Flight electronics in a one-seat multicopter sit in a bay behind the pilot and must drop out through the open belly as one unit. The datum is the middle of the frame's front tube, on its flat underside; x runs aft. M8 threads face down at x 0, 40 and 155 mm either side, and at x 145, 150 mm either side. Legs fill x 122 to 168 beyond 170 mm from the middle, and a battery's tongue begins at x 133 on the centreline. On each side a 22 mm brace slopes from the frame's underside at x -95, 120 mm out, down to the leg at x 145, 429 mm out, and the tray must drop past both. Centred at x 67.5 are two 100 x 76 mm units 127 mm out and two 100 x 40 mm units 200 mm out, each with M4 threads 80 mm apart lengthwise in its base. Between them, three 92 x 46 mm computers sit side by side on a taped foam pad. Together they weigh 1.6 kg and see 6.5 g, in damp air. Fifty a year.

One flat sheet does this job. I laser cut it from 2 mm 5052-H32 and anodise it against the damp, with no bends or welds. With the tray's own 0.3 kg, the load is 1.9 kg x 6.5 g = 121 N. The rear bolts take 55 N of it through two narrow tongues, which bend with 55 x 26.5 / 40 = 36 MPa, against a yield of 195 MPa.

The main area is 445 mm wide, narrows to 340 mm at its front edge, to drop past the braces, and ends at x 118.5, just behind the units and short of both the legs and the battery's tongue. Only two tongues, each 30 mm wide, go on to the rear bolts. They pass inside the legs, with their outer edges 165 mm from the middle.

Six 9 mm holes take the M8 frame bolts from below. Eight 4.5 mm holes take the units' M4 screws, also from below. The computers need no holes, because their pad is taped down, so the middle stays plain.

CAD program (FreeCAD, mm):

```python
"""Avionics tray. It is narrow where the braces and the legs pass.

x 445 here is the brief's x 0. The tray's top, z = 2, bears on the frame's underside."""

import math

import FreeCAD as App
import Part
from FreeCAD import Vector

SIDES = (-1, 1)  # left, right
CLEAR = {3: 3.4, 4: 4.5, 5: 5.5, 6: 6.6, 8: 9}  # clearance holes
TUBE = 25
HALF = TUBE / 2
TRUSS_Y = 240
INSIDE_Y = TRUSS_Y - HALF
LEG_X = (-545, 590)
HOOP_X = 445
BOLT_Y = (-155, -40, 40, 155)  # one hole pattern in all floor tubes
PACK_Y = (-150, 0, 150)  # the rear bolts take the outer two
TRAY_T = 2
TONGUE_W = 30
BOLT_EDGE = 12
FLOOR_Y = INSIDE_Y - 5
BAY_X, BAY_L = 512.5, 102  # computers, hubs and backup batteries stand on a tray that is bolted under the frame
UNIT_SCREWS = 80
HUB_Y = 127
BACKUP_Y = 200


def rounded(corners):
    """A flat outline through corners (u, v, radius)."""
    points = [Vector(u, v, 0) for u, v, _ in corners]
    arcs = []
    for i, (u, v, radius) in enumerate(corners):
        corner = points[i]
        back = (points[i - 1] - corner).normalize()
        ahead = (points[(i + 1) % len(points)] - corner).normalize()
        angle = back.getAngle(ahead) / 2
        setback = radius / math.tan(angle)
        inward = (back + ahead).normalize()
        arcs.append((corner + back * setback,
                     corner + inward * (radius / math.sin(angle) - radius),
                     corner + ahead * setback))
    edges = []
    for i, arc in enumerate(arcs):
        edges.append(Part.Arc(*arc).toShape())
        edges.append(Part.LineSegment(arc[2], arcs[(i + 1) % len(arcs)][0]).toShape())
    return Part.Face(Part.Wire(edges))


UNIT_PLACES = [(BAY_X + end * UNIT_SCREWS / 2, s * y) for y in (HUB_Y, BACKUP_Y) for s in SIDES for end in SIDES]  # on the tray
TRAY_BOLTS = [*((HOOP_X, y) for y in BOLT_Y), *((LEG_X[1], y) for y in PACK_Y[::2])]

front, rear = HOOP_X - BOLT_EDGE, BAY_X + BAY_L / 2
half = [(front, BOLT_Y[3] + 15, 4), (BAY_X - BAY_L / 2, FLOOR_Y, 4), (rear, FLOOR_Y, 4),
        *((x, PACK_Y[2] + s * TONGUE_W / 2, 4) for s in SIDES[::-1] for x in (rear, LEG_X[1] + BOLT_EDGE)[::s])]
tray = rounded([*((x, -y, r) for x, y, r in half), *half[::-1]]).extrude(Vector(0, 0, TRAY_T))
holes = [Part.makeCylinder(d / 2, TRAY_T + 2, Vector(x, y, -1))
         for places, d in ((TRAY_BOLTS, CLEAR[8]), (UNIT_PLACES, CLEAR[4]))
         for x, y in places]
tray = tray.cut(holes)

result = tray
Part.show(result)
```
